One swinging beam holds an autoclave's lid down against 26 kN, pushed up at its middle by a screw and held by two posts 236 mm to either side, with a margin of 1.5 on yield. Heights are above the cabinet's top: at the pivot a bush with a 29 mm body and a flange below fills 99 to 130 mm; the catch post has a 22 mm neck under a head at 130.5 mm and must enter from the rear; the screw's nut has a 36 mm body and a 44 mm collar, which pushes up at 154 mm. An 8 mm guide pin on the lid, 30 mm from the screw's axis and 45° off the beam's line, rises to 187 mm, the lid's 75 mm boss rises to 148 mm, and the handwheel's hub starts at 225 mm; 1,500 a year, near steam.

Each post takes 13 kN, so the middle sees 13,000 × 236 = 3.07 million N mm. There the beam is 48 mm deep and 62 wide, less 36 for the nut: 3.07 million / 9,980 = 307 MPa. I estimate 490 at the bore's edge, still to be tested. 42CrMo4 at 34 HRC yields at about 880, a margin of 1.8.

The arch lifts the middle to 151 mm, over the raised boss, while the ends stay 31 mm deep and 42 wide because the bending fades toward the posts. Milled from solid, that shape needs a 26 kg block for about 7.5 kg of beam. So it is investment cast, hardened, then machined only at seats and holes, as quenching would warp the finished bores that nut and bush are pressed into, and last chrome plated.

The nut's collar bears from below, so the load presses it home. The guide pin's hole is blind and ends at 188 mm, as the crown is in tension.

The catch slot is 26 mm wide, because the end swings in on an arc that strays about 1 mm.

CAD program (build123d, mm):

```python
"""Beam."""

from math import cos, radians, sin
from build123d import *

POST_R = 236
BEAM_L, END_X, END_W, MID_W = 536, 208, 42, 62
END_LOW, END_HIGH, ARCH_LOW, ARCH_HIGH = 99, 130, 151, 199
CATCH_NECK = 22
BUSH_D = 29
NUT_D = 36
NUT_COLLAR = 44
NUT_LOW = 148
NUT_SEAT = 154
CAP_LOW = 113
CAP_HIGH = 118
GUIDE_D = 8
GUIDE_L = 60
GUIDE_R = 30
GUIDE_ANGLE = 45
GUIDE_SEAT = 16
LIFT = NUT_LOW - CAP_HIGH
UP = (Align.CENTER, Align.CENTER, Align.MIN)
CUT = Mode.SUBTRACT


def rod(d, low, high, at=(0, 0), mode=Mode.ADD):
    with Locations((*at, low)):
        Cylinder(d / 2, high - low, align=UP, mode=mode)


def polar(r, angle):
    return r * cos(radians(angle)), r * sin(radians(angle))


SLOT_W, SLOT_CHAMFER, SET_SCREW_Z = CATCH_NECK + 4, 2, 175
GUIDE_AT, GUIDE_ROOF = polar(GUIDE_R, GUIDE_ANGLE), CAP_LOW - GUIDE_SEAT + GUIDE_L + LIFT + 1


def beam_blank():
    end = BEAM_L / 2
    with BuildPart() as part:
        with BuildSketch(Plane.XZ) as side:
            with BuildLine():
                Polyline((-END_X, END_LOW), (-end, END_LOW), (-end, END_HIGH), (-END_X, END_HIGH))
                ThreePointArc((-END_X, END_HIGH), (0, ARCH_HIGH), (END_X, END_HIGH))
                Polyline((END_X, END_HIGH), (end, END_HIGH), (end, END_LOW), (END_X, END_LOW))
                ThreePointArc((END_X, END_LOW), (0, ARCH_LOW), (-END_X, END_LOW))
            make_face()
            fillet(side.vertices().filter_by(lambda v: abs(v.X) < end - 1), 20)
        extrude(amount=MID_W, both=True)
        with BuildSketch():  # it swells round the nut
            with BuildLine():
                Line((-end, -END_W / 2), (-end, END_W / 2))
                for s in (-1, 1):
                    Line((-end, s * END_W / 2), (-180, s * END_W / 2))
                    Spline((-180, s * END_W / 2), (0, s * MID_W / 2), (180, s * END_W / 2), tangents=[(1, 0), (1, 0)])
                    Line((180, s * END_W / 2), (end, s * END_W / 2))
                Line((end, -END_W / 2), (end, END_W / 2))
            make_face()
        extrude(amount=2 * ARCH_HIGH, mode=Mode.INTERSECT)
        fillet([e for e in part.edges() if e.bounding_box().size.X > 1 or abs(e.center().X) > end - 1], 2)
        with BuildSketch(Plane.XY.offset(END_HIGH - SLOT_CHAMFER)) as slot:  # it opens to the rear
            with Locations((-POST_R, (END_W + SLOT_W - CATCH_NECK) / 2)):
                SlotCenterToCenter(END_W, SLOT_W, rotation=90)
        extrude(amount=-END_HIGH, mode=CUT)
        extrude(slot.sketch, amount=SLOT_CHAMFER + 1, taper=-45, mode=CUT)
    return part.part


with BuildPart() as part:
    add(beam_blank())
    rod(NUT_D, 0, ARCH_HIGH + 1, mode=CUT)
    rod(NUT_COLLAR + 1, 0, NUT_SEAT, mode=CUT)
    rod(BUSH_D, 0, ARCH_HIGH, (POST_R, 0), CUT)
    rod(GUIDE_D + 1, 0, GUIDE_ROOF, GUIDE_AT, CUT)  # blind, as the crown is in tension
    with Locations(Plane((0, 0, SET_SCREW_Z), z_dir=(0, 1, 0))):
        Cylinder(3, MID_W, align=UP, mode=CUT)  # M6

result = part.part
```
